The rear end of a small air cylinder needs a closure that lets air in from the side and holds a stop for the piston. All distances run rearward from the parked piston's face. A rubber-like bumper lies from 0 to 2.0 mm: 5.9 mm across, with a 2 mm hole and a 6.7 x 0.6 mm flange at its rear. The barrel is a steel tube of 10 mm bore and 0.5 mm wall; its end is rolled inward at 45° between 3.6 and 4.5 mm. An 8 x 1 O-ring seals in its bore. The air fitting is M5 x 0.8 with a 4 mm stud, sealing on a flat with a gasket. Nothing may reach beyond 20 mm, and units stand at 16 mm pitch in any rotation. Piston blows reach about 270 N and proof pressure is 1.2 MPa. Yearly need: 100,000, at low mass and cost.

The blank is sawn from an extruded 6061-T6 bar, 12 mm square within a 14 mm round. It clears the neighbours at 16 mm pitch and brings the flat for the gasket. The rest is turned, drilled and tapped, then anodised.

A 5 mm spigot centres the tube and carries the O-ring's groove, 8.5 mm across. Behind it are the 45° groove for the tube's end and the lip that is rolled over it.

The bumper's pocket is 6.1 mm wide and 1.4 mm deep, so the bumper stands 0.6 mm proud. Its undercut is 6.9 mm across, which leaves 0.8 mm of wall under the O-ring's groove. There is no boss in the middle, so a grooving bar can enter.

The port is drilled 7.2 mm deep, past the axis. A 1.2 mm axial passage therefore meets it directly, below the stud, and opens into a 2 mm chamber that matches the bumper's hole.

The part in FreeCAD (millimetres):

```python
"""Rear cover. Origin on the rear face, +Z toward the barrel, port toward -Y."""

import FreeCAD as App
import Part
from FreeCAD import Vector
from math import radians, sin, tan

BORE = 10
SQUARE = 12
CORNER_D = 14
CORNER_CHAMFER = 0.3
REAR_BLOCK = 9.5
SPIGOT_LENGTH = 5
SPIGOT_D = BORE + 0.04  # pressed into the barrel before rolling
LEAD_IN = 0.3
PORT_D, PORT_PITCH, PORT_DRILL = 5, 0.8, 4.2
PORT_SINK_D = 5.4
REAR_PORT_AT = 5  # ahead of the rear face
PORT_THREAD = 4.4  # full thread
PORT_TAP_DEPTH = PORT_THREAD + 2 * PORT_PITCH  # with the tap's lead
PORT_DEPTH = PORT_TAP_DEPTH + 1.5 * PORT_PITCH  # with room for chips the rear port passes the axis, and needs no cross drilling
CHAMBER_D, CHAMBER_DEPTH = 2, 5.5  # no wider than the hole of the bumper that sits over it
PASSAGE_D = 1.2  # opens into the rear port, below the fitting's stud
DRILL_POINT = 118
BARREL_D = 11
WALL = (BARREL_D - BORE) / 2
NECK_D, NECK_AT, NECK_BLEND = 9.2, 0.2, 0.25  # the corner between flank and lip, and its radius
FLANK_D = 12.4
SEAM_AT, SEAM_DEPTH = 1.8, 0.2
TUCK = 0.9  # the tube's end goes in at 45 degrees under the lip
O_GROOVE_D, O_GROOVE, O_GROOVE_AT = 8.5, 1.4, 2.6  # static radial gland, with a land on each side that centres the tube
O_GROOVE_BREAK = 0.1
REAR_BUMPER_OD = 5.9
REAR_BUMPER = 2
FLANGE_D, FLANGE = 6.7, 0.6  # the rear bumper snaps in by it; its undercut leaves a wall under the O-ring's groove
POCKET_D, UNDERCUT_D, UNDERCUT = REAR_BUMPER_OD + 0.2, FLANGE_D + 0.2, FLANGE + 0.2
BUMPER_PROUD = 0.6
BUMPER_SEAT = REAR_BUMPER - BUMPER_PROUD
TUCK_STEP = WALL * sin(radians(45))
BEND_AT = SEAM_AT + SEAM_DEPTH
BEND_INSIDE_AT = BEND_AT + WALL * tan(radians(22.5))
TUBE_END_AT = BEND_AT - TUCK


def point_length(d):
    """Length of a twist drill's point."""
    return d / 2 / tan(radians(DRILL_POINT / 2))


def half_section(points):
    """A closed outline of (radius, z) points, to be revolved about Z. A third value rounds that corner, except the first."""
    corners = [Vector(point[0], 0, point[1]) for point in points]
    count = len(points)
    edges = []
    last = corners[0]
    for i in range(1, count + 1):
        corner = corners[i % count]
        blend = points[i % count][2:]
        if blend:
            radius = blend[0]
            back = (corners[i - 1] - corner).normalize()
            ahead = (corners[(i + 1) % count] - corner).normalize()
            half_angle = back.getAngle(ahead) / 2
            setback = radius / tan(half_angle)
            start, stop = corner + back * setback, corner + ahead * setback
            middle = corner + (back + ahead).normalize() * (radius / sin(half_angle) - radius)
            edges.append(Part.LineSegment(last, start).toShape())
            edges.append(Part.Arc(start, middle, stop).toShape())
            last = stop
        else:
            edges.append(Part.LineSegment(last, corner).toShape())
            last = corner
    return Part.Face(Part.Wire(edges))


def revolved(points):
    """The solid of revolution of an outline about Z."""
    return half_section(points).revolve(Vector(0, 0, 0), Vector(0, 0, 1), 360)


def shifted(points, by, way=1):
    """An outline set at z = by, running along +Z or, with way -1, along -Z."""
    return [(r, by + way * z, *blend) for r, z, *blend in points]


def cover_bar(length):
    """The extruded bar."""
    square = Part.makeBox(SQUARE, SQUARE, length, Vector(-SQUARE / 2, -SQUARE / 2, 0))
    return square.common(Part.makeCylinder(CORNER_D / 2, length))


def tube_end():
    """The rolled end of the barrel as (radius, distance from the block): outside of the bend, both corners of its edge, inside of the bend."""
    r = BARREL_D / 2
    return [(r, BEND_AT, WALL), (r - TUCK, TUBE_END_AT), (r - TUCK - TUCK_STEP, TUBE_END_AT + TUCK_STEP), (BORE / 2, BEND_INSIDE_AT)]


def spigot_outline():
    """From the groove that takes the tube's end to the end of the spigot."""
    r = SPIGOT_D / 2
    return [*tube_end()[1:3], (r, BEND_INSIDE_AT + r - BORE / 2), (r, SPIGOT_LENGTH - 2 * LEAD_IN), (r - LEAD_IN, SPIGOT_LENGTH)]


def o_ring_groove():
    """The spigot's O-ring groove with its broken edges, as (radius, distance from the block)."""
    r, root, c = SPIGOT_D / 2, O_GROOVE_D / 2, O_GROOVE_BREAK
    start, end = O_GROOVE_AT, O_GROOVE_AT + O_GROOVE
    return [(r, start - c), (r - c, start), (root, start), (root, end), (r - c, end), (r, end + c)]


def rolled_joint():
    """A cover's outline from its block to the end of its spigot, with the lip rolled over the tube's end."""
    return [(FLANK_D / 2, 0), (NECK_D / 2, NECK_AT, NECK_BLEND), (BARREL_D / 2, SEAM_AT - SEAM_DEPTH), (BARREL_D / 2 - SEAM_DEPTH, SEAM_AT), *spigot_outline()]


def block_outline(length):
    """The block from z = 0, with the lathe's chamfer on its corners."""
    r, c = CORNER_D / 2, CORNER_CHAMFER
    return [(r - c, 0), (r + c, 2 * c), (r + c, length - 2 * c), (r - c, length)]


joint = shifted(rolled_joint(), REAR_BLOCK)
end = REAR_BLOCK + SPIGOT_LENGTH
chamber_at = end - CHAMBER_DEPTH
rim, floor = POCKET_D / 2, end - BUMPER_SEAT

cover = cover_bar(end)
cover = cover.common(revolved([(0, 0), *block_outline(REAR_BLOCK), *joint, (0, end)]))
cover = cover.cut(revolved(shifted(o_ring_groove(), REAR_BLOCK)))
# axial air way
cover = cover.cut(revolved([
    (0, end), (CHAMBER_D / 2, end), (CHAMBER_D / 2, chamber_at), (PASSAGE_D / 2, chamber_at - point_length(CHAMBER_D - PASSAGE_D)),
    (PASSAGE_D / 2, REAR_PORT_AT), (0, REAR_PORT_AT)]))
# undercut pocket for the bumper, with no boss in its middle, so that the grooving bar can enter
cover = cover.cut(revolved([
    (0, end), (rim + LEAD_IN, end), (rim, end - LEAD_IN), (rim, floor + UNDERCUT), (UNDERCUT_D / 2, floor + UNDERCUT),
    (UNDERCUT_D / 2, floor), (0, floor)]))

port_at, inward = Vector(0, -SQUARE / 2, REAR_PORT_AT), Vector(0, 1, 0)
sink_depth = (PORT_SINK_D - PORT_D) / 2  # 90 degree countersink
cover = cover.cut(Part.makeCylinder(PORT_D / 2, PORT_TAP_DEPTH, port_at, inward))
cover = cover.cut(Part.makeCone(PORT_SINK_D / 2, PORT_D / 2, sink_depth, port_at, inward))
cover = cover.cut(Part.makeCylinder(PORT_DRILL / 2, PORT_DEPTH, port_at, inward))

result = cover.removeSplitter()
Part.show(result)
```
